- Closes a hand-sized window in the side of a robot's lower arm, through which a fitter guides a cable clamp to its screws.
- Datum: the shoulder axis, u across the arm and v along it.
- Four M4 threads in the arm at (36, 98), (22, 176), (-20, 200) and (-26, 140).
- The recess round them is a band with radii of 12.5, 14.5, 11.5 and 12.5 mm about those points, about 3.5 mm deep.
- A gasket of solid NBR rubber lies under it, 6 mm wide between the screws: 1.5 mm free, to be squeezed to 1.2.
- A cable duct on the robot's turret stands 3 mm off the arm's surface; the last degrees of the arm's forward swing carry the screw at (36, 98) behind its edge.
- No load but the gasket's push; the arm swings at up to 180°/s.
- Dust and splashes, IP54; opened only for cable work.
- 300 a year.

This is a flat lid, so it is laser-cut from 5052 sheet and painted like the arm.

The outline runs round the four screws at radii of 12, 14, 11 and 12 mm, which leaves 0.5 mm to the recess all round. Material goes only where a screw or the gasket needs it, and the uneven shape fits just one way.

The sheet is 2 mm thick. The longest stretch between two screws is 79 mm, too long for that thickness to press solid rubber. A fifth of squeeze takes about 0.8 MPa, or 5 N/mm on the 6 mm rim. Half the plate's width, 39 mm, has a second moment of 39 × 2³ / 12 = 26 mm⁴. Button heads on rubber do not hold its ends flat, so under that push it would bow 5 × 5 × 79⁴ / (384 × 70,000 × 26) = 1.4 mm. The squeeze is only 0.3 mm, so the plate would lift until midway the gasket hardly seals. So the gasket's designer is asked for a soft closed-cell sponge rubber instead, also 1.5 mm thick, that takes at most 0.035 MPa for the same squeeze, or 0.21 N/mm: the bow falls to 1.4 × 0.21 / 5 = 0.06 mm, which leaves 0.24 mm of squeeze midway. The screws are then turned down only as far as the 1.2 mm. A thread sealant that sets holds them there and closes their threads, which run through into the arm. With the gasket at 1.2 mm the stack is 3.2 mm, so the plate lies just under the arm's surface and only the screw heads stand out, by 1.9 mm, which leaves 1.1 mm to the duct. The holes are a plain 4.5 mm for button heads: a countersink would take most of the thickness.

Of the gasket, the model, in CadQuery, has only the squeezed thickness of 1.2 mm:

```python
"""Arm hatch."""

import math
import cadquery as cq

GASKET = 1.2  # soft closed-cell sponge rubber, 1.5 free
ARM_HATCH = [(36, 98, 12), (22, 176, 14), (-20, 200, 11), (-26, 140, 12)]
HATCH_T = 2
CLEAR = {4: 4.5}


def hull(plane, circles):
    """The outline of a band laid counter-clockwise round circles (u, v, r)."""
    runs = []
    for (u, v, r), (s, t, q) in zip(circles, circles[1:] + circles[:1]):
        runs.append(math.atan2(t - v, s - u) - math.acos((r - q) / math.hypot(s - u, t - v)))

    def rim(circle, angle):
        u, v, r = circle
        return u + r * math.cos(angle), v + r * math.sin(angle)

    band = plane.moveTo(*rim(circles[0], runs[-1]))
    for k, circle in enumerate(circles):
        a, b = runs[k - 1], runs[k]
        turn = (b - a) % math.tau
        band = band.threePointArc(rim(circle, a + turn / 2), rim(circle, b))
        if k < len(circles) - 1:
            band = band.lineTo(*rim(circles[k + 1], b))
    return band.close()


# Turned 0.4 of a turn past first touch, which squeezes the gasket to 1.2, and held there by a thread sealant that sets
HATCH_SCREWS = [p[:2] for p in ARM_HATCH]

hatch = (
    hull(cq.Workplane("XY", origin=(0, 0, GASKET)), ARM_HATCH)
    .pushPoints(HATCH_SCREWS)
    .circle(CLEAR[4] / 2)
    .extrude(HATCH_T)
)

result = hatch
```
